An airspeed probe sticks out of a survey drone's nose, where crews will knock it. It needs a holder inside the nose tip.
- The probe is a steel tube, 6 mm across, on the body's axis. It stands 105 mm ahead of the tip and is bonded in.
- The tip has an opening about 10 mm across.
- Behind it the skin's inside widens fast: about 17 × 16 mm at 4 mm from the tip, and 48 × 39 mm at 22 mm. The two halves of the skin are glued to this part.
- A hose barb leaves the probe 30 mm behind the tip; keep clear of it.
- Take a sideways knock of 10 N at the probe's end.
- Rain must not pass. Production is 150 a year.

The knock gives 10 N × 105 mm, about 1 N m at the tip, and thin skin round a 6 mm tube would not hold that. The bush therefore fills the nose. It is a solid plug of sintered PA12, lofted to the skin's inner face from 4 to 22 mm behind the tip and glued to both halves.

Being wedge-shaped, it can't be pushed out forwards. A 9 mm neck passes through the opening, and a 12 mm collar in front overlaps the opening's edge against rain.

From collar to back face the bore guides the probe over 26 mm. It is 6.16 mm across, which leaves a thin glue line. The back face stops 8 mm ahead of the hose barb's root.

CAD program (build123d, mm):

```python
"""Nose bush. y runs aft from the nose's tip, z up from the ground; the probe's axis lies at x = 0, z = 240."""

from bisect import bisect
from functools import cache
from math import cos, hypot, pi, sin
from build123d import *

BOND = 0.16  # glue line
SEAM = BOND / 2  # each half shell stops this far from its parting
FUSELAGE_ROWS = [(0, 7, 233, 247, 2), (30, 32, 217, 270, 2.15), (80, 61, 198, 303, 2.3), (160, 89, 176, 343, 2.3), (260, 108, 158, 376, 2.3),
                 (380, 118, 148, 396, 2.3), (520, 117, 149, 402, 2.3), (680, 107, 161, 395, 2.3), (850, 91, 178, 379, 2.3), (1000, 75, 196, 363, 2.3),
                 (1160, 58, 214, 344, 2.3), (1320, 45, 228, 327, 2.3), (1480, 37, 238, 317, 2.2), (1620, 35, 245, 317, 2.1), (1730, 35, 250, 320, 2),
                 (1770, 35, 250, 320, 2)]
FUSELAGE_WALL = 1.5
NOSE_Z = 240
TAIL_Y = 1770
PITOT_D = 6


def rod(d, z0, z1, at=Location()):
    return at * Solid.make_cylinder(d / 2, z1 - z0, Plane((0, 0, z0)))


def curve(points, closed=False):
    return Edge.make_spline([Vector(p) for p in points], periodic=closed, parameters=list(range(len(points) + closed)))


def ring(*edges):
    """Closes a chain of edges with straight lines."""
    links = [Edge.make_line(a @ 1, b @ 0) if (a @ 1 - b @ 0).length > 1e-6 else None for a, b in zip(edges, (*edges[1:], edges[0]))]
    return Wire([e for pair in zip(edges, links) for e in pair if e])


class Batten:
    """Smooth curves through rows, over their first column. They never overshoot, unless faired like a bent batten."""

    def __init__(self, rows, fair=False):
        self.rows, self.ys = rows, [r[0] for r in rows]
        steps = [b - a for a, b in zip(self.ys, self.ys[1:])]
        rates = [[(v - u) / h for u, v in zip(a, b)] for a, b, h in zip(rows, rows[1:], steps)]
        self.slopes = [rates[0], *([2 * p * q / (p + q) if p * q > 0 else 0 for p, q in zip(a, b)] for a, b in zip(rates, rates[1:])), rates[-1]]
        for _ in range(20 * fair):
            self.slopes[0] = [(3 * r - s) / 2 for r, s in zip(rates[0], self.slopes[1])]
            for k, (g, h) in enumerate(zip(steps, steps[1:]), 1):
                self.slopes[k] = [(h * (3 * p - a) + g * (3 * q - b)) / (2 * (g + h))
                                  for p, q, a, b in zip(rates[k - 1], rates[k], self.slopes[k - 1], self.slopes[k + 1])]

    def row(self, y):
        k = min(max(bisect(self.ys, y) - 1, 0), len(self.ys) - 2)
        h = self.ys[k + 1] - self.ys[k]
        t = (y - self.ys[k]) / h
        return [(1 + 2 * t) * (1 - t) ** 2 * a + t * (1 - t) ** 2 * h * p + t * t * (3 - 2 * t) * b + t * t * (t - 1) * h * q
                for a, b, p, q in zip(self.rows[k], self.rows[k + 1], self.slopes[k], self.slopes[k + 1])][1:]


class Hull(Batten):
    """A streamlined body along y through its rows. inset is a depth under its outer face."""

    def __init__(self, rows, stations, fair=False):
        super().__init__(rows, fair)
        self.stations = stations

    def sizes(self, y, inset=0):
        """Half width, half height, height of the middle, fullness."""
        wide, keel, crown, full = self.row(y)
        side, under, over, _ = (inset * hypot(1, b - a) for a, b in zip(self.row(y - 0.5), self.row(y + 0.5)))
        return max(wide - side, 0.4), max((crown - over - keel - under) / 2, 0.4), (crown - over + keel + under) / 2, full

    def half_width(self, y, z, inset=0):
        wide, high, mid, full = self.sizes(y, inset)
        return wide * max(1 - abs((z - mid) / high) ** full, 0) ** (1 / full)

    def height(self, x, y, side=1, inset=0):
        wide, high, mid, full = self.sizes(y, inset)
        return mid + side * high * max(1 - abs(x / wide) ** full, 0) ** (1 / full)

    def on_flank(self, y, z):
        x = self.half_width
        normal = Vector(2, x(y - 1, z) - x(y + 1, z), x(y, z - 1) - x(y, z + 1))
        return Plane((x(y, z), y, z), Vector(0, 0, 1).cross(normal), normal).location

    def on_crown(self, x, y, side=1):
        z = lambda u, v: self.height(u, v, side)
        return Plane((x, y, z(x, y)), z_dir=Vector(z(x - 1, y) - z(x + 1, y), z(x, y - 1) - z(x, y + 1), 2) * side).location

    def points(self, y, inset, seam=0):
        """Round a section from the right flank over the crown."""
        wide, high, mid, full = self.sizes(y, inset)
        turns = [(-cos(k * pi / 12), sin(k * pi / 12)) for k in range(24)]
        return [Vector(seam + (wide - seam) * c * (r := (abs(c) ** full + abs(s) ** full) ** (-1 / full)), y, mid + high * s * r) for c, s in turns]

    def section(self, y, inset=0):
        return Wire([curve(self.points(y, inset), closed=True)])

    def flank(self, y, inset=0):
        """The left half of a section, from the seam at the crown to the seam at the keel."""
        points = self.points(y, inset, SEAM)
        pace = curve(points, closed=True).geom_adaptor().DN(6, 1).X()
        return Edge.make_spline(points[6:19], [Vector(pace, 0, 0), Vector(-pace, 0, 0)], parameters=list(range(13)), scale=False)

    def half_shell(self, wall):
        return Solid.make_loft([ring(self.flank(y), self.flank(y, wall).reversed()) for y in self.stations])

    @cache
    def solid(self, inset=0, y0=-1e4, y1=1e4):
        first, last = max(bisect(self.stations, y0) - 3, 0), bisect(self.stations, y1) + 3
        return Solid.make_loft([self.section(y, inset) for y in self.stations[first:last]])


def spaced(*marks):
    """Stations from marks that alternate place, step, place."""
    out = []
    for a, step, b in zip(marks[::2], marks[1::2], marks[2::2]):
        count = max(round((b - a) / step), 1)
        out += [a + (b - a) * k / count for k in range(count)]
    return [*out, marks[-1]]


FUSELAGE = Hull(FUSELAGE_ROWS, spaced(0, 5, 15, 7.5, 30, 12, 80, 20, 160, 33, 260, 55, 1620, 37, 1730, 20, TAIL_Y), fair=True)

axis = Pos(0, 0, NOSE_Z) * Rot(-90, 0, 0)
with BuildPart() as bush:
    add(Solid.make_loft([FUSELAGE.section(y, FUSELAGE_WALL + BOND) for y in (4, 13, 22)]))
    add([rod(9, -1, 6, axis), rod(12, -4, -0.3, axis)])
    add(rod(PITOT_D + BOND, -5, 30, axis), mode=Mode.SUBTRACT)

result = bush.part
```
